- Job: the foot of a counter balance. It holds a column upright and keeps the scale from tipping.
- Datum: the table, on the column's axis.
- The column is 20 mm in diameter. Its square shoulder sits 74 mm above the table.
- Below the shoulder an M10 stud reaches down 29 mm; its first 3 mm have no thread. An M10 nut (16 mm across flats, 8.4 mm high) and a washer (20 mm across, 2 mm thick) pull it down from underneath.
- A side arm's weld starts 2 mm above the shoulder, so nothing may rise past 74 mm.
- Load: 1.5 kg resting 175 mm from the axis must not tip the scale. The other pieces weigh 2.4 kg, centred 11 mm toward that load.
- Mass of this part: 3 kg at most.
- Dry shop counter; 2,000 a year.

Weight low down and a wide foot are what this part has to provide, so it is a nearly solid bell in sand-cast iron, faced and drilled on a lathe, then painted.

The foot is 128 mm across and the part weighs about 2.7 kg. The scale then tips at (2.7 × 64 + 2.4 × 53) / 111 = 2.7 kg, against the 1.5 kg asked. A 2 mm recess underneath leaves an outer rim to stand on.

The nut sits in a central pocket. Its seat is 58 mm above the table and 24 mm wide for the 20 mm washer. That leaves 16 mm of iron under the column. Iron, washer and nut take 26.4 mm of the 29 mm stud, so the nut is fully engaged.

The hole is 10.5 mm. The casting carries 2 mm of stock on the rim, the top and the nut's seat, and its corners are rounded for the mould.

The model, in CadQuery:

```python
"""Base."""

import cadquery as cq

BASE_D, BASE_H, BASE_STOCK = 128, 74, 2
RIM_BORE, RECESS_H, NUT_SEAT_Z, NUT_SEAT_D, BASE_HOLE = 108, 2, 58, 24, 10.5


def base_casting():
    """A stepped bell, nearly solid to outweigh a one-sided load, with stock under its rim, on its top and at the nut's seat."""
    bell = (
        cq.Workplane("XZ")
        .moveTo(0, -BASE_STOCK)
        .lineTo(BASE_D / 2, -BASE_STOCK)
        .lineTo(63.5, 10)
        .radiusArc((61.5, 12), -2.5)
        .threePointArc((58, 19), (50.5, 23))
        .radiusArc((47, 26.5), -4)
        .threePointArc((35.5, 33), (30, 45))
        .threePointArc((28.5, 55), (23, 65))
        .threePointArc((21, 71), (15, BASE_H))
        .lineTo(14, BASE_H + BASE_STOCK)
        .lineTo(0, BASE_H + BASE_STOCK)
        .close()
        .revolve(360, (0, 0), (0, 1))
    )
    # the nut's pocket and a shallow recess
    hollow = (
        cq.Sketch()
        .polygon([
            (0, -BASE_STOCK),
            (0, NUT_SEAT_Z - BASE_STOCK),
            (13.5, NUT_SEAT_Z - BASE_STOCK),
            (15, RECESS_H),
            (50, RECESS_H),
            (RIM_BORE / 2, -BASE_STOCK),
            (0, -BASE_STOCK),
        ])
        .vertices("(not <X) and (not <Y)")
        .fillet(3)
    )
    return bell.cut(cq.Workplane("XZ").placeSketch(hollow).revolve(360, (0, 0), (0, 1)))


base = (
    base_casting()
    .intersect(cq.Workplane("XY").circle(BASE_D).extrude(BASE_H))
    .faces("<Z")
    .workplane(origin=(0, 0, 0))
    .cboreHole(BASE_HOLE, NUT_SEAT_D, NUT_SEAT_Z)
)

result = base
```
